This is the right half of the insulating body of a 36 mm wide rail-mounted fuse disconnector, tied to the left half by four 2.5 mm rivets. Measured forward from the rear face and up from the lower end, a 7.1 mm trunnion turns in it at 44/48, and it hangs on a 1 mm rail lip whose front is at 5 and top edge at 92.5, with 83 N. Wire clamps 14 mm wide and 10 mm high slide front to back at heights 110 and 10; the upper is on the body's centre and the lower 2.5 mm left of it, because a screwdriver must pass from the front, below height 21 and more than 7 mm right of centre. Clamps and contacts are live at up to 690 V and 105 °C, the body must not feed a flame, and 100,000 are needed a year.

The shell has to insulate hot live parts and hold many loose ones, so it is injection moulded in flame-retardant PA6-GF30. The pockets for loose parts open to the seam, and the tool draws across the width with 0.55 degrees of draft.

- **Seam:** it lies on the body's centre, and steps 2.5 mm left below height 22.2 so that it still splits the lower clamp's pocket.
- **Corner:** everything more than 6.5 mm right of centre is cut away below height 21.2, for the screwdriver.
- **Pivot:** the bore is 7.5 mm, which gives the trunnion 0.4 mm of play.
- **Rail hook:** it reaches about 1.8 mm behind the lip over a width of 5.9 mm, so 83 N presses with about 8 MPa.
- **Rivets:** each passes through a spigot 4.8 mm in diameter and 8 mm long. The spigots locate the other half and lengthen the surface path from live parts to the rivets.

CAD program (build123d, mm):

```python
"""Right shell."""

from math import atan2, degrees, radians, tan
from build123d import *

DRAFT = 0.55
WALL, RIB, PLAY = 1.9, 1.5, 0.2
HALF, BAND, BAND_Y = 17.5, 0.4, -14.5  # half width; the rear band stands a little wider
BOTTOM, TOP, FRONT = 2.5, 117.5, -49
INSIDE, AHEAD = HALF - 2, -90  # inside of the side wall; a plane in front of everything
STEP_X, STEP_Z = 6.5, 21.2  # cut-away corner
JOG_Z = STEP_Z + 1  # below it the seam runs through the lower terminal
NOSE_H, NOSE_BEND, LIP = 45, -62, (-69, 92.8)
CHEEK_X = 14.2
CHEEK_FOOT, CHEEK_KNEE, CHEEK_TOP = (-60, 52.5), (-66, 61.1), (-67.2, 64.3)
CHEEK_ARC, CHEEK_NOOK, CHEEK_PEAK = (-66.1, 76.9), (-61, 86.2), (-65.2, 95.4)
VENT_W, VENT_X, VENT_PITCH = 1.8, 5.2, 3.5
END_VENT_Y, END_VENT_DEEP, NOSE_VENT_Y, NOSE_VENT_DEEP = -35.3, 2.8, -57.4, 4
RECESS_Y, RECESS_H, RECESS_DEEP = (-15, -19.5, -38.5, -43), 8, 1.2
COUPLER_Y, COUPLER_Z, COUPLER_L, COUPLER_W, COUPLER_DEEP = -37, (24.3, 99.5), 8, 2.7, 2
GROOVE_W, GROOVE_PITCH = 1.7, 3.3
PANEL_X, PANEL_Z, PANEL_PITCH = 11.7, 34.4, 4.7
RAIL_Z = 75
RAIL_H = 35
RAIL_T = 1
RAIL_Y, RAIL_REACH = -5, 1.8
RAIL_TOP, RAIL_LOW = RAIL_Z + RAIL_H / 2, RAIL_Z - RAIL_H / 2
NOSE_TOP = RAIL_Z + NOSE_H / 2
REAR = RAIL_Y - WALL  # inside of the rear wall
CHANNEL_X, CHANNEL_Y, GUIDE_Y, GUIDE_DEEP = 12, -4.6, -1.4, 2.9
SLIDER_TRAVEL, GUIDE_Z, CATCH_X, CATCH_Z = 2.5, (STEP_Z + WALL, RAIL_LOW - 6), 16.3, RAIL_LOW - 1.5
CATCH_Y = RAIL_Y + RAIL_T + PLAY
COIL_Z = STEP_Z - 0.5
RIVETS = [(-10, 100.3), (-45, 100.3), (-45, 25.3), (-3.9, 6.5)]
RIVET_D = 2.5
RIVET_GRIP = 13
RIVET_WELL = 5.8
RIVET_X = -3.5  # the middle of a rivet lies left of the seam
BOSS_D, SPIGOT_D, SPIGOT_L = 8.6, 4.8, 8  # 11 of creepage to the rivets
UPPER, LOWER = (0, 110), (-2.5, 10)
WELL_D, WELL_DEEP, ACCESS_D = 10.2, 0.8, 6.8
MOUTH_X, MOUTH_Y, FUNNEL_X, FUNNEL_Y = 5, (-8.4, -20.8), 6.5, (-6.3, -21.9)
COLLAR_X, COLLAR_Y, COLLAR_H = 8, (CHANNEL_Y - PLAY, -23.5, -25.7), 2.5
POCKET_H, POCKET_X = 10.7, 14.4
TAIL_W = 9
TAIL_T = 2
TAIL_Y = -23
TAIL_REACH = 6.4
TAIL_NOTCH = 0.8
CAGE_T = 2
CAGE_W = 10
CAGE_STOP = MOUTH_Y[0] + 0.1
SCREW_L = 18.6
HEAD_H = 3.5
SCREW_Y = TAIL_Y - TAIL_T / 2  # its tip
LINK_L = 58
LINK_Y, LINK_Z = -30.5, 29
CLIP_W = 12
CLIP_T = 0.8
SPRING_W = 8
SPRING_T = 0.8
UPPER_CLIP = (LINK_Y + 13.8, LINK_Z + LINK_L - CLIP_W / 2 - PLAY)  # (y, z) of the inside of its base
LOWER_CLIP = (LINK_Y - 3.6, LINK_Z - 4)  # set forward, away from the open link
PIVOT = (-44, 48)
PIVOT_D = 7.4
OPEN = 68
SILL_Z = PIVOT[1] + 0.5  # the front wall ends here, under the carrier
WING_X = 14.6
LINING = [(-75.1, NOSE_TOP), (-68.6, 77.6), (-66.4, 64.3)]  # inside of the handle's face
SLEEVE_R = 13
GUIDE_R, GUIDE_AT, GUIDE_L = 47.2, 60, 15  # end stop of the link, about the pivot, and the length of its ramp
LUG_Y = (-26, -20)
LUG_Z = (43.5, 46.5)
TONGUE_Y = -49.5
PIP_Z = 80
PIP_X = 15.2
DETENT = 0.4


def at_x(x):
    return Plane.YZ.offset(x)


def span(u0, u1, v0, v1, mode=Mode.ADD):
    """A rectangle between two pairs of coordinates."""
    with Locations(((u0 + u1) / 2, (v0 + v1) / 2)):
        Rectangle(abs(u1 - u0), abs(v1 - v0), mode=mode)


def outline(*corners, mode=Mode.ADD):
    """A polygon; a corner (u, v, r) is rounded."""
    shape = Face(Wire.make_polygon([c[:2] for c in corners]))
    for u, v, r in (c for c in corners if len(c) == 3):
        shape = shape.fillet_2d(r, [shape.vertices().sort_by_distance((u, v, 0))[0]])
    add(shape, mode=mode)


def extrude_drafted(amount, mode=Mode.ADD, angle=DRAFT):
    """Extrudes the last sketch, narrowing as it goes."""
    plane = BuildPart._get_context().pending_face_planes[0]
    root = Plane(plane.origin, z_dir=plane.z_dir * amount)
    prisms = extrude(amount=amount, mode=Mode.PRIVATE).solids()
    add([p.draft([f for f in p.faces() if abs(f.normal_at().dot(root.z_dir)) < 0.5], root, angle) for p in prisms], mode=mode)


def wing_outline():
    """Side of the handle; the cheeks are cut to it."""
    with BuildLine() as edge:
        ThreePointArc(CHEEK_TOP, CHEEK_ARC, CHEEK_NOOK)
        Polyline(CHEEK_NOOK, CHEEK_PEAK, LINING[0], (AHEAD, NOSE_TOP), (AHEAD, CHEEK_TOP[1]), CHEEK_TOP)
    make_face(edge.edges())


def terminals(side):
    """Seam, height of the screw, end plane and way out, for each end. Side 1 is this shell, built toward +x; -1 would give the left one as its mirror image."""
    return [(side * UPPER[0], UPPER[1], TOP, 1), (side * LOWER[0], LOWER[1], BOTTOM, -1)]


def rivet_seats(side):
    return [(side * (LOWER[0] if z < JOG_Z else UPPER[0]), y, z) for y, z in RIVETS]


def vents(x, y, count, z, deep):
    """Slots with a round inner end, open to the side."""
    flare = (HALF - VENT_X) * tan(radians(DRAFT)) * 1.2
    with BuildSketch(Plane.XY.offset(z)) as slots:
        with Locations((x + VENT_X, y)), GridLocations(1, VENT_PITCH, 1, count):
            outline((0, -VENT_W / 2, 0.8), (HALF - VENT_X + 1, -VENT_W / 2 - flare), (HALF - VENT_X + 1, VENT_W / 2 + flare), (0, VENT_W / 2, 0.8))
    extrude(slots.sketch, amount=deep, mode=Mode.SUBTRACT)


def shell_outside(side):
    """One shell, solid, with all that is seen from its side."""
    start = min(0, side * LOWER[0])
    with BuildPart() as outside:
        with BuildSketch(at_x(start)):
            hook = RAIL_Y + RAIL_T + 0.05
            outline((0, BOTTOM, 4), (0, RAIL_LOW - PLAY), (RAIL_Y, RAIL_LOW - PLAY), (RAIL_Y, RAIL_TOP), (hook, RAIL_TOP),
                    (hook, RAIL_TOP - RAIL_REACH - PLAY), (0, RAIL_TOP - RAIL_REACH - PLAY), (0, TOP - 7.5), (-2, TOP), (FRONT, TOP), (FRONT, NOSE_TOP),
                    (NOSE_BEND, NOSE_TOP, 14), LIP, (LIP[0], CHEEK_TOP[1] + 4), CHEEK_KNEE, CHEEK_FOOT, (FRONT, CHEEK_FOOT[1]), (FRONT, BOTTOM))
        extrude_drafted(HALF + BAND - start)
        with BuildSketch(at_x(HALF)):
            span(BAND_Y, AHEAD, 0, TOP + 1)
        extrude(amount=1, mode=Mode.SUBTRACT)
        with BuildSketch(at_x(WING_X - PLAY)):  # seat of the handle
            wing_outline()
            span(CHEEK_PEAK[0], AHEAD, CHEEK_PEAK[1], TOP)
        extrude(amount=4, mode=Mode.SUBTRACT)
        with BuildSketch(at_x(HALF)):
            for _, _, end, out in terminals(side):  # recesses at the ends
                a, b, c, d = RECESS_Y
                outline((a, end + out), (b, end - out * RECESS_H, 2.5), (c, end - out * RECESS_H, 2.5), (d, end + out))
            with Locations((-65.3, 61.5)):  # notch in the cheek
                SlotOverall(6, 2, rotation=28)
        extrude(amount=-RECESS_DEEP, mode=Mode.SUBTRACT)
        with BuildSketch(at_x(HALF + BAND)):
            with Locations((-7.3, RAIL_LOW + 2)):
                SlotOverall(8.5, 2.4, rotation=90)
        extrude(amount=-1, mode=Mode.SUBTRACT)
        with BuildSketch(at_x(HALF)):  # slots for the keys that couple poles
            with Locations(*[(COUPLER_Y, z) for z in COUPLER_Z]):
                SlotOverall(COUPLER_L, COUPLER_W)
        extrude(amount=-COUPLER_DEEP, mode=Mode.SUBTRACT)
        for seam, y, z in rivet_seats(side):
            with BuildSketch(at_x(HALF + BAND)), Locations((y, z)):
                Circle(RIVET_WELL / 2)
            extrude_drafted(seam + side * RIVET_X + RIVET_GRIP / 2 - HALF - BAND, Mode.SUBTRACT)
        vents(0, NOSE_VENT_Y, 2, NOSE_TOP - NOSE_VENT_DEEP, 2 * NOSE_VENT_DEEP)
        for seam, z, end, out in terminals(side):
            with BuildPart():  # collar round the wire mouth
                rear, corner, tip = COLLAR_Y
                with BuildSketch(Plane.XY.offset(end - out * 0.5)), Locations((seam, 0)):
                    outline((-3, rear), (COLLAR_X, rear - PLAY), (COLLAR_X, corner), (2.7, tip), (-3, tip - 0.1))
                extrude_drafted(out * (COLLAR_H + 1), angle=12)
                with BuildSketch(at_x(seam)):
                    span(0, FRONT, end - out * 2, end + out * COLLAR_H)
                extrude_drafted(COLLAR_X + 1, Mode.INTERSECT)
            if side < 0 or out > 0:
                vents(seam, END_VENT_Y, 4, end - out * END_VENT_DEEP, out * 2 * END_VENT_DEEP)
            if side > 0:  # grooves beside the screw
                with BuildSketch(Plane.XZ.offset(-FRONT)), Locations((seam, z)):
                    with Locations((HALF, 0)), GridLocations(1, GROOVE_PITCH, 1, 3):
                        outline((-HALF, -GROOVE_W / 2), (4, -GROOVE_W / 2 - PLAY), (4, GROOVE_W / 2 + PLAY), (-HALF, GROOVE_W / 2))
                    Circle(WELL_D / 2 + 0.9, mode=Mode.SUBTRACT)
                with BuildSketch(Plane.XY.offset(z), mode=Mode.PRIVATE) as depth:
                    outline((seam, FRONT - 1), (HALF + 2, FRONT - 1), (HALF + 2, FRONT + 0.8), (seam, FRONT + 0.55))
                add(extrude(amount=-1, mode=Mode.PRIVATE) & extrude(depth.sketch, amount=WELL_D, both=True, mode=Mode.PRIVATE), mode=Mode.SUBTRACT)
        if side > 0:
            with BuildSketch(at_x(HALF + 1)):
                span(1, FRONT - 1, -2, STEP_Z)
            extrude_drafted(STEP_X - HALF - 1, Mode.SUBTRACT)
        with BuildSketch(at_x(max(0, side * LOWER[0]))):  # the stepped seam
            span(1, AHEAD, JOG_Z, TOP + 5 if side > 0 else -5)
        extrude(amount=-5, mode=Mode.SUBTRACT)
    return outside.part


def shell_hollow(side):
    """The room inside one shell, open to the seam."""
    low_seam = side * LOWER[0]
    start, tail_slot = min(0, low_seam), (TAIL_Y - TAIL_T / 2 - 0.15, TAIL_Y + TAIL_T / 2 + 0.15)
    guide = CAGE_W / 2 + CAGE_T + PLAY
    low_depth = guide if side > 0 else POCKET_X - low_seam
    boss_top = RIVETS[3][1] + BOSS_D / 2
    front, floor, roof = FRONT + WALL, STEP_Z + 2, UPPER[1] - POCKET_H / 2 - RIB
    with BuildPart() as hollow:
        with BuildSketch(at_x(0)):  # link chamber
            outline((REAR, floor), (REAR, roof), (RIVETS[1][0], roof), (RIVETS[1][0], NOSE_TOP - WALL), (NOSE_BEND + 0.6, NOSE_TOP - WALL, 12),
                    (LIP[0] + 1.2, LIP[1] - 1.5), (LIP[0] - 1.2, LIP[1] + 1), (-75, LIP[1] + 1), (-75, SILL_Z), (front, SILL_Z), (front, floor))
            with Locations(*RIVETS):
                Circle(BOSS_D / 2, mode=Mode.SUBTRACT)
            with Locations(Location(PIVOT, GUIDE_AT)):  # ramp that pushes the link home and stops its end
                span(GUIDE_R, GUIDE_R + RIB, 0, GUIDE_L, Mode.SUBTRACT)
            y, z = UPPER_CLIP  # seat of the upper clip
            back, edge = y + CLIP_T + SPRING_T + 0.15, CLIP_W / 2 + 0.15
            outline((back + RIB, z + edge + RIB), (y + PLAY, z + edge + RIB), (y + PLAY, z + edge), (back, z + edge), (back, z - edge),
                    (y - PLAY, z - edge), (y - PLAY, z - edge - RIB), (back + RIB, z - edge - RIB), mode=Mode.SUBTRACT)
            y, z = LOWER_CLIP  # seat of the lower clip
            with Locations((y, floor)), GridLocations(SPRING_W + RIB + 2 * PLAY, 1, 2, 1):
                Rectangle(RIB, 2 * (z - CLIP_T - 0.1 - floor), mode=Mode.SUBTRACT)
        extrude_drafted(INSIDE)
        with BuildSketch(at_x(INSIDE)):  # pads behind the coupling slots, the pivot and the cheek
            with Locations(*[(COUPLER_Y - 1, z) for z in COUPLER_Z]):
                SlotOverall(COUPLER_L + 4, COUPLER_W + 2)
        extrude(amount=-1, mode=Mode.SUBTRACT)
        with BuildSketch(at_x(INSIDE)):
            outline((PIVOT[0] + 6, PIVOT[1] - 6, 5), (PIVOT[0] + 6, PIVOT[1] + 6, 5), (FRONT - 3, PIVOT[1] + 6), (-60, CHEEK_TOP[1]), (-76, CHEEK_TOP[1]), (-76, PIVOT[1] - 6))
        extrude(amount=CHEEK_X - INSIDE, mode=Mode.SUBTRACT)
        with BuildSketch(at_x(INSIDE)), Locations(Location(PIVOT, OPEN)), Locations((-PIVOT[0], -PIVOT[1])):  # stop of the open carrier
            span(*LUG_Y, LUG_Z[1], LUG_Z[1] + 2.5)
        extrude(amount=SLEEVE_R + 0.6 - INSIDE, mode=Mode.SUBTRACT)
        with BuildSketch(at_x(INSIDE)):  # ridge that the carrier's pip clicks behind
            pip = Vector(TONGUE_Y, PIP_Z) - Vector(PIVOT)
            with Locations(Location(PIVOT, degrees(atan2(pip.Y, pip.X)))), Locations((pip.length, 1.7)):
                Rectangle(6, 2.4)
        extrude_drafted(PIP_X - DETENT - INSIDE, Mode.SUBTRACT, 45)
        with BuildSketch(at_x(0)), Locations(PIVOT):
            Circle(PIVOT_D / 2 + PLAY)
        extrude_drafted(HALF + 1)

        for seam, z, end, out in terminals(side):
            depth = POCKET_X if out > 0 else low_depth
            inner = z - out * (POCKET_H / 2 + RIB)
            with BuildSketch(at_x(seam)):  # pocket of the cage, with air passages
                span(REAR, SCREW_Y - SCREW_L - HEAD_H - PLAY, z - POCKET_H / 2, z + POCKET_H / 2)
                span(-31, -39, z, inner - out * 0.5)
                if out < 0:
                    span(REAR, RIVETS[2][0] + BOSS_D / 2, inner, STEP_Z)
                    span(RIVETS[2][0] + BOSS_D / 2 + 1, front, inner, STEP_Z - 1)
                    with Locations(RIVETS[3]):
                        Circle(BOSS_D / 2, mode=Mode.SUBTRACT)
                span(REAR + 1, CAGE_STOP, z - 2.5, z + RIB / 2, Mode.SUBTRACT)  # stop of the open cage
            extrude_drafted(depth)
            if depth > guide + 1:
                with BuildSketch(at_x(seam + depth)):
                    span(REAR + 1, -40, z - RIB / 2, z + RIB / 2)
                extrude_drafted(guide - depth, Mode.SUBTRACT)
            with BuildSketch(at_x(seam)):  # seat for the tip of the tail
                span(*tail_slot, z, z + out * (TAIL_REACH + 0.1))
            extrude_drafted(TAIL_W / 2 + PLAY)
            with BuildSketch(at_x(seam)):  # slot that keys into the tail's notches
                span(*tail_slot, z, inner - out * 0.5)
            extrude_drafted(TAIL_W / 2 - TAIL_NOTCH + 0.1)
            with BuildSketch(at_x(seam)):  # wire mouth and its funnel
                span(*MOUTH_Y, z, end + out * COLLAR_H)
            extrude_drafted(MOUTH_X)
            for x, (a, b), level in ((MOUTH_X - PLAY, (MOUTH_Y[0] - PLAY, MOUTH_Y[1] + PLAY), 0), (FUNNEL_X, FUNNEL_Y, COLLAR_H + 0.1)):
                with BuildSketch(Plane.XY.offset(end + out * level)), Locations((seam, 0)):
                    Polygon((0, a), (0, b), (x, b + 0.1), (x, a - 0.1))
            loft(ruled=True)
            with BuildSketch(Plane.XZ.offset(-FRONT + 1)), Locations((seam, z)):  # the head can't pass its access hole
                Circle(ACCESS_D / 2)
                outline((-4, -4), (4, -4), (4, -3), (-4, -3.1), mode=Mode.SUBTRACT)
            extrude(amount=-WALL - 3)
            with Locations(Plane((seam, FRONT + WELL_DEEP, z), z_dir=(0, -1, 0))):
                Cylinder(WELL_D / 2, 2, align=(Align.CENTER, Align.CENTER, Align.MIN))
        with BuildSketch(at_x(start)):  # air and the lower tail pass the floor
            span(REAR - 2, REAR - 10, STEP_Z - 1, floor + 0.5)
            span(*tail_slot, STEP_Z - 1, floor + 0.5)
        extrude_drafted(low_seam + TAIL_W / 2 + PLAY - start)

        with BuildSketch(at_x(start)):  # rear channel between the runners
            span(1, CHANNEL_Y, COIL_Z if side < 0 else boss_top, TOP + 1)
        extrude_drafted(CHANNEL_X - start)
        with BuildSketch(at_x(CHANNEL_X - 0.5)):  # the slider's guide; the upper runner is cored alike
            span(GUIDE_Y, CHANNEL_Y + 0.15, *GUIDE_Z)
            outline((GUIDE_Y, RAIL_TOP + WALL), (GUIDE_Y, TOP - 7.5), (GUIDE_Y - 1.5, TOP - WALL), (CHANNEL_Y + 0.15, TOP - WALL), (CHANNEL_Y + 0.15, RAIL_TOP + WALL))
        extrude(amount=GUIDE_DEEP + 0.5)
        with BuildSketch(at_x(CHANNEL_X - 0.5)):  # room for the ends of the slider's nose
            span(1, CATCH_Y - PLAY, CATCH_Z - SLIDER_TRAVEL - 0.3, RAIL_LOW)
        extrude_drafted(CATCH_X + PLAY - CHANNEL_X + 0.5)
        if side < 0:
            with BuildSketch(at_x(low_seam)):  # coring under the spring's seat
                span(-WALL, RAIL_Y, boss_top, COIL_Z - WALL)
            extrude_drafted(INSIDE - low_seam)
            with BuildSketch(at_x(0)):  # ribbed panel
                span(FRONT - 1, FRONT + 0.25, JOG_Z + 0.5, PIVOT[1] - 3)
                with Locations((FRONT - 0.9, PANEL_Z)), GridLocations(1, PANEL_PITCH, 1, 4):
                    Circle(1.5)
            extrude_drafted(PANEL_X)
        for seam, y, z in rivet_seats(side):
            with BuildSketch(at_x(seam - side * SPIGOT_L)), Locations((y, z)):
                Circle(RIVET_D / 2 + PLAY)
            extrude_drafted(RIVET_GRIP)
            if side < 0:
                with BuildSketch(at_x(seam)), Locations((y, z)):
                    Circle(SPIGOT_D / 2 + PLAY / 2)
                extrude_drafted(SPIGOT_L + PLAY)
    return hollow.part


side = 1

with BuildPart() as part:
    add(shell_outside(side))
    if side > 0:  # spigots locate the other shell and insulate the rivets
        for seam, y, z in rivet_seats(side):
            with BuildSketch(at_x(seam)), Locations((y, z)):
                Circle(SPIGOT_D / 2)
            extrude_drafted(-SPIGOT_L)
    add(shell_hollow(side), mode=Mode.SUBTRACT)

result = part.part
```
